You are designing the small cap that holds a motor's signal lead to its rear cover. People will lift the motor by this lead, so assume 80 N of pull, and some push and twist. None of it may reach the wires inside.

The cover gives a flat pad with two M2.5 threads 22.6 mm apart and 4.6 mm deep; call the point midway the origin, y rearward, z outward. Screws are M2.5 × 8 with 5 mm heads. The wires go down at (2, -4.2). The flat ends at y = 1.8, and the cap may reach y = 6 and z = 15.

A rubber seal lies underneath, with a rim 2.1 mm high that should be squeezed by about a quarter. Its bush, 7.8 mm across, surrounds the 6 mm jacket, which leaves forward and to the left at 45° through (-9.5, -8), 4.7 mm above the pad. A hexagonal ferrule, 6.6 mm across flats and 3 mm long with a 5.2 mm bore, is crimped on the jacket. Yearly need: 20,000.

Pull has to end in the cap, so its underside forms a saddle for the ferrule. Two collars, 1.1 mm thick, stop it both ways, and flat walls with 0.1 mm of play keep it from turning. At 80 N on roughly 9 mm² of collar the pressure is about 9 MPa, which glass-filled PA6 carries; a test must confirm the collar.

The cap is injection moulded. Saddle, room and the lead's arch all open downward, so one core forms them without slides.

It measures 28 × 15 × 10 mm, with front and slanted walls of about 1.5 mm. The front corners are cut at 45°, so the lead leaves square to a face. The arch is 7.3 mm wide and presses the bush onto the jacket.

Feet at the rear corners hold the wall 1.6 mm above the pad, which squeezes the rim by 24 % however hard the screws are tightened. The screw heads sit at 4.2 mm in recesses that open to the sides.

CAD program (CadQuery, mm):

```python
"""Encoder outlet."""

from math import cos, radians, sin, sqrt, tan
import cadquery as cq

PAD_Z = 136
M25_CLEAR = 2.8
PAD_EDGE_R = 1.2
OUTLET_W = 28
OUTLET_WALL = 1.5
OUTLET_DRAFT = 1
OUTLET_SCREW_X = 11.3
OUTLET_SEAT = 4.2  # height of the screw heads' seats
OUTLET_BORE = 5.4
OUTLET_FOOT_D = 4.8
GASKET_GAP = 1.6  # the rim is squeezed by 24 %
BUSH_FOOT = 0.8  # rubber under each round bush
BUSH_SQUEEZE = 0.25
BUSH_GRIP = 1.6  # its length inside the outlet
POWER_H = 12
SIGNAL_Z = 133
SIGNAL_FRONT = -11
SIGNAL_BACK = 4  # leaves a wall of about 1.2 behind the screws
SIGNAL_ROUND = 2.5
SIGNAL_SLANT = 7.5
SIGNAL_H = 10
SIGNAL_BUSH_D = 7.8
SIGNAL_RECESS_GAP = 4.8
SIGNAL_SHIFT = 1.1  # of the cable, forward from the middle of its slant
SIGNAL_FLAT = PAD_Z - PAD_EDGE_R - SIGNAL_Z  # where the pad's flat ends behind the screws
SIGNAL_FERRULE = (5.2, 6.6, 3)
FERRULE_CORNER_R = 0.6
FERRULE_PLAY = 0.1
FERRULE_DRAFT = 0.5
GRIP_WALL = 1.1
FERRULE_AT = BUSH_GRIP + GRIP_WALL + FERRULE_PLAY  # behind the outlet's mouth


def polar(r, angle):
    return r * cos(radians(angle)), r * sin(radians(angle))


def slope(angle):
    return tan(radians(angle))


SLANT_MIDDLE = cq.Vector((SIGNAL_SLANT - OUTLET_W) / 2, SIGNAL_FRONT + SIGNAL_SLANT / 2, BUSH_FOOT + SIGNAL_BUSH_D / 2)
SIGNAL_MOUTH = cq.Plane(SLANT_MIDDLE + cq.Vector(*polar(SIGNAL_SHIFT, -45)), xDir=(1, -1, 0), normal=(-1, -1, 0))


def signal_plan():
    x = OUTLET_W / 2
    points = [
        (-x + SIGNAL_SLANT, SIGNAL_FRONT),
        (x - SIGNAL_SLANT, SIGNAL_FRONT),
        (x, SIGNAL_FRONT + SIGNAL_SLANT),
        (x, SIGNAL_BACK),
        (-x, SIGNAL_BACK),
        (-x, SIGNAL_FRONT + SIGNAL_SLANT),
    ]
    return (
        cq.Sketch()
        .polygon(points + points[:1])
        .vertices("not >Y")
        .fillet(0.8)
        .reset()
        .vertices(">Y")
        .fillet(SIGNAL_ROUND)
        .reset()
    )


def rounded_rect(width, height, r, y):
    """A rectangle with round corners, its middle at (0, y)."""
    return cq.Sketch().push([(0, y)]).rect(width, height).reset().vertices().fillet(r).reset()


def arch(mouth, width, inward, outward, down):
    """A round-topped block about the cable that leaves by this mouth, with drafted sides."""
    r, lean = width / 2, slope(2 * OUTLET_DRAFT)
    return (
        cq.Workplane(mouth)
        .workplane(offset=-inward)
        .moveTo(r, 0)
        .lineTo(r + down * lean, -down)
        .lineTo(-r - down * lean, -down)
        .lineTo(-r, 0)
        .threePointArc((0, r), (r, 0))
        .close()
        .extrude(inward + outward)
    )


def bush_arch(mouth, bush_d):
    """The opening in an outlet's wall: smaller than the bush, which it squeezes onto the cable."""
    return arch(mouth, bush_d - 2 * BUSH_SQUEEZE, BUSH_GRIP, 1, bush_d)


def jacket_depth(ferrule):
    """How far a jacket runs into its outlet: through the bush, the ferrule and both collars."""
    return FERRULE_AT + ferrule[2] + FERRULE_PLAY + GRIP_WALL


def with_cord_grip(room, mouth, ferrule):
    """The room, less a saddle over the jacket. Its two collars bite into the jacket and stop the ferrule both ways, and its flats keep it from turning."""
    bore, flats, length = ferrule
    r, end, down = flats / 2 + FERRULE_PLAY, jacket_depth(ferrule), mouth.origin.z
    floor = cq.Plane((mouth.origin.x, mouth.origin.y, GASKET_GAP), xDir=mouth.xDir, normal=(0, 0, 1))  # y runs in along the jacket
    saddle = (
        cq.Workplane(floor)
        .placeSketch(rounded_rect(2 * (r + GRIP_WALL), end, 0.5, end / 2))
        .extrude(POWER_H, taper=-OUTLET_DRAFT)
    )
    apex = r / cos(radians(30))
    points = [
        (-flats, -down),
        (flats, -down),
        (flats, apex - flats * slope(30)),
        (0, apex),
        (-flats, apex - flats * slope(30)),
    ]
    gable = cq.Sketch().polygon(points + points[:1]).vertices(">Y").fillet(FERRULE_CORNER_R).reset()
    pocket = (
        cq.Workplane(floor)
        .placeSketch(rounded_rect(2 * r, length + 2 * FERRULE_PLAY, 0.2, FERRULE_AT + length / 2))
        .extrude(POWER_H, taper=FERRULE_DRAFT)
        .intersect(cq.Workplane(mouth).placeSketch(gable).extrude(-end))
    )
    return room.cut(saddle).union(arch(mouth, bore + 2 * FERRULE_PLAY, end + 0.3, 0, down)).union(pocket)


def screw_recesses(height, gap):
    """What the two screws of an outlet need: a hole, and a recess that opens to the side."""
    r = OUTLET_BORE / 2
    neck = OUTLET_SCREW_X + sqrt(r**2 - (gap / 2) ** 2)
    hole = cq.Solid.makeCone(M25_CLEAR / 2, M25_CLEAR / 2 + 0.05, OUTLET_SEAT, pnt=cq.Vector(OUTLET_SCREW_X, 0, 0))
    return (
        cq.Workplane("XY")
        .workplane(offset=OUTLET_SEAT)
        .moveTo(OUTLET_SCREW_X + 4, -gap / 2)
        .lineTo(OUTLET_SCREW_X + 4, gap / 2)
        .lineTo(neck, gap / 2)
        .threePointArc((OUTLET_SCREW_X - r, 0), (neck, -gap / 2))
        .close()
        .extrude(height, taper=-OUTLET_DRAFT)
        .union(cq.Workplane(obj=hole))
        .mirror("YZ", union=True)
    )


def feet():
    """The two rear corners, where an outlet stands on feet; their heels keep the gasket from tipping it."""
    r = OUTLET_FOOT_D / 2
    corners = (
        cq.Workplane("XY")
        .box(OUTLET_W, OUTLET_W, GASKET_GAP, centered=False)
        .edges("|Z")
        .fillet(r)
        .translate((OUTLET_SCREW_X - r, -r, 0))
        .mirror("YZ", union=True)
    )
    return cq.Workplane("XY").placeSketch(signal_plan()).extrude(GASKET_GAP).intersect(corners)


def room_plan(right):
    """The inside of an outlet, from the corners of its right half."""
    points = right + [(-x, y) for x, y in right[::-1]]
    return cq.Sketch().polygon(points + points[:1]).vertices().fillet(0.8).reset()


def signal_room_plan():
    """Its slants lie beside the ferrule and behind the bush."""
    x, y, _ = SIGNAL_MOUTH.toWorldCoords((-SIGNAL_FERRULE[1] / 2 - 2 * FERRULE_PLAY, 0, -OUTLET_WALL)).toTuple()
    front, back = SIGNAL_FRONT + OUTLET_WALL, SIGNAL_FLAT - OUTLET_WALL
    return room_plan([(-x - (y - front), front), (-x, y), (-x - (back - y), back)])


def encoder_outlet_room():
    roof = SIGNAL_H - OUTLET_WALL + 0.2
    room = (
        cq.Workplane("XY")
        .placeSketch(signal_room_plan())
        .extrude(roof, taper=OUTLET_DRAFT)
        .faces(">Z")
        .edges()
        .fillet(0.5)
    )
    return with_cord_grip(room, SIGNAL_MOUTH, SIGNAL_FERRULE)


outlet = (
    cq.Workplane("XY")
    .workplane(offset=GASKET_GAP)
    .placeSketch(signal_plan())
    .extrude(SIGNAL_H - GASKET_GAP, taper=OUTLET_DRAFT)
    .faces(">Z")
    .edges()
    .fillet(0.5)
    .union(feet())
    .cut(encoder_outlet_room())
    .cut(bush_arch(SIGNAL_MOUTH, SIGNAL_BUSH_D))
    .cut(screw_recesses(SIGNAL_H, SIGNAL_RECESS_GAP))
)

result = outlet
```
